We need the cover for the gear train in a robot vacuum's right wheel arm. Take the wheel axis as datum, x forward, y up, z outboard, in mm.

The case's rim is at z 14.3. It follows arcs of radius 17.7 about (0, 0) and (35.7, 4.4), and 13.5 about (53.6, 6.6). Screws of 2.2 mm enter it at (-19, 18.5), (52, 30.5) and (27, -18.5).

Two 2 mm gear pins, fixed in the case and ending at z 16, need support here: at (35.7, 4.4) with 11 N across the row, and at (17.9, 2.2) with 43 N. Their gears' upper faces are at z 9.9 and 13.9 and need 0.2 of float.

The arm swings down 24.3° about (59, -12). At the end, the lid must push back a fixed switch lever whose front face is at x 33.3, y 25 to 28. A wall stands at z 19. Greased gears inside, dust outside; 50,000 a year.

Two pins and three screws all want to place this lid, and moulded hole distances scatter by more than a sliding fit allows. So only the pin nearer the wheel, which carries 43 N, gets a round hole of 2.03 mm. The other gets a slot, 2.25 mm along the row and 2.03 mm across it. Its 11 N acts across the slot, where the fit is still close.

The plate is 2 mm thick, in glass-filled nylon for stiffness at the pins, and is moulded with its bosses. These reach down to z 10.1 and 14.1, which leaves 0.2 mm of float above each gear. The pin holes go right through.

Three ears of 3.2 mm radius carry 2.4 mm screw holes. At full drop the ear at (52, 30.5) swings back and pushes the lever by about 1 mm, so the switch needs no separate finger.

The part in build123d (millimetres):

```python
"""Right gear lid."""

import math
from functools import cache
from build123d import *

SIDES = (-1, 1)  # left, right
DRAFT = 0.6
THIN = 2.0
SMALL_CLEAR = 2.4
MODULE = 0.6
PINION_TEETH = 12
WHEEL_TEETH = 48
STAGE = MODULE * (PINION_TEETH + WHEEL_TEETH) / 2
CLUSTER_L = 7.5
CLUSTER_AT = (2.4, 6.4)
CASE_R, CASE_RIM, PIN_D, PIN_BOSS, END_FLOAT = 17.7, 14.3, 2, 5, 0.2
PIN_SLIPS = PIN_D + 0.03
PIN_SLOT = PIN_D + 0.25  # in a wheel's gear lid, along the row of gears
TYRE_R = 34
GEAR_LINE = 7
MOTOR_END_R = 13.5
PIVOT_Y = 59
PIVOT_Z = 22
STOP_LUG, SPRING_PEG, KEEL_BOSS, EAR_R = (-19, 52.5), (52, 64.5), (27, 15.5), 3.2  # places, like the pivot's: forward of the wheel axis, up from the floor


def polar(r, angle, centre=(0, 0)):
    return centre[0] + r * math.cos(math.radians(angle)), centre[1] + r * math.sin(math.radians(angle))


def heading(a, b):
    return math.degrees(math.atan2(b[1] - a[1], b[0] - a[0]))


def cut(*solids):
    add(list(solids), mode=Mode.SUBTRACT)


def grow(*solids):
    add(list(solids))


def girdle(circles, z, inset=0.0):
    """The outline of a band drawn round circles (x, y, radius), anticlockwise."""
    ways = [heading(a, b) - math.degrees(math.acos((a[2] - b[2]) / math.dist(a[:2], b[:2]))) for a, b in zip(circles, [*circles[1:], circles[0]])]
    on = lambda c, angle: (*polar(c[2] - inset, angle, c), z)
    edges = []
    for k, c in enumerate(circles):
        span = (ways[k] - ways[k - 1]) % 360
        edges += [Edge.make_three_point_arc(on(c, ways[k - 1]), on(c, ways[k - 1] + span / 2), on(c, ways[k])), Edge.make_line(on(c, ways[k]), on(circles[(k + 1) % len(circles)], ways[k]))]
    return Wire(edges)


def drafted(shape, data, z0, z1, draft, inset):
    if not draft:
        return Solid.extrude(Face(shape(data, z0, inset)), (0, 0, z1 - z0))
    return Solid.make_loft([shape(data, z0, inset), shape(data, z1, inset + abs(z1 - z0) * math.tan(math.radians(draft)))], ruled=True)


def lobes(circles, z0, z1, draft=DRAFT, inset=0.0):
    return drafted(girdle, list(circles), z0, z1, draft, inset)


def bar(a, b, width, z0, z1, draft=0):
    """A round-ended rib or slot from a to b."""
    return lobes([(*a[:2], width / 2), (*b[:2], width / 2)], z0, z1, draft)


def turned(profile, at=(0, 0), arc=(0, 360)):
    """A profile of (radius, z) points revolved about the upright through at."""
    face = Face(Wire.make_polygon([(*polar(r, arc[0], at), z) for r, z in profile]))
    return Solid.revolve(face, arc[1] - arc[0], Axis((at[0], at[1], 0), (0, 0, 1)))


def post(at, d, z0, z1, draft=DRAFT):
    """A round post, d across at z0, that narrows toward z1."""
    return turned([(0, z0), (d / 2, z0), (d / 2 - abs(z1 - z0) * math.tan(math.radians(draft)), z1), (0, z1)], at)


def disc(at, d, z0, z1):
    return post(at, d, z0, z1, 0)


def boss(at, d, root, tip):
    """A screw boss, d across at its tip."""
    return post(at, d, tip, root, -DRAFT)


def bore(at, d, mouth, end, lead=0.3, taper=0.0):
    """A hole with a lead-in chamfer at its mouth."""
    return turned([(0, mouth), (d / 2 + lead, mouth), (d / 2, mouth + math.copysign(lead, end - mouth)), (d / 2 - abs(end - mouth) * taper, end), (0, end)], at)


def radial_slot(at, length, width, mouth, end, lead=0.3):
    """A slot with a lead-in chamfer; it points at the piece's origin, and takes up the scatter of a moulding's shrinkage."""
    ends = [polar(s * (length - width) / 2, heading((0, 0), at), at) for s in SIDES]
    slot = bar(*ends, width, mouth, end)
    return slot + bar(*ends, width + 2 * lead, mouth, mouth + math.copysign(lead, end - mouth), 45) if lead else slot


def handed(part, side):
    """The piece for the right side as it is, or its mirror image for the left."""
    if side > 0:
        return part
    with BuildPart() as left:
        add(part)
        mirror(about=Plane.YZ, mode=Mode.REPLACE)
    return left.part


def gear_lid(circles, axes, rim, thrust, hole=PIN_SLIPS):
    add(lobes(circles, rim, rim + THIN, 0))
    grow(*[boss(at, PIN_BOSS, rim, level + END_FLOAT) for at, level in zip(axes, thrust)])
    cut(*[bore(at, hole, level + END_FLOAT, rim + THIN, 0.4) for at, level in zip(axes, thrust)])


def on_arm(y, z):
    return y, z - TYRE_R


def arm_axes(side=1):
    """Motor, two clusters, axle."""
    return [(side * x, y) for x, y in (polar(k * STAGE, GEAR_LINE) for k in (3, 2, 1, 0))]


def arm_circles():
    motor, first, _, axle = arm_axes()
    return [(*axle, CASE_R), (*first, CASE_R), (*motor, MOTOR_END_R), (*first, CASE_R)]


def arm_ears():
    """Each lid screw, and where its ear starts in the case's wall."""
    stop, hook, keel, pivot = on_arm(*STOP_LUG), on_arm(*SPRING_PEG), on_arm(*KEEL_BOSS), on_arm(PIVOT_Y, PIVOT_Z)
    return [(stop, polar(11, heading(stop, pivot), stop)), (hook, polar(11.5, -100, hook)), (keel, polar(5, 90 + GEAR_LINE, keel))]


@cache
def wheel_lid(side):
    if side < 0:
        return handed(wheel_lid(1), side)
    with BuildPart() as lid:
        grow(*[bar(at, root, 2 * EAR_R, CASE_RIM, CASE_RIM + THIN) for at, root in arm_ears()])
        gear_lid(arm_circles(), arm_axes()[1:3], CASE_RIM, [level + CLUSTER_L for level in CLUSTER_AT])
        cut(radial_slot(arm_axes()[1], PIN_SLOT, PIN_SLIPS, CLUSTER_AT[0] + CLUSTER_L + END_FLOAT, CASE_RIM + THIN, 0.4))  # the second pin alone places the lid along the row
        cut(*[disc(at, SMALL_CLEAR, CASE_RIM, CASE_RIM + THIN) for at, _ in arm_ears()])
    return lid.part


result = wheel_lid(1)
```
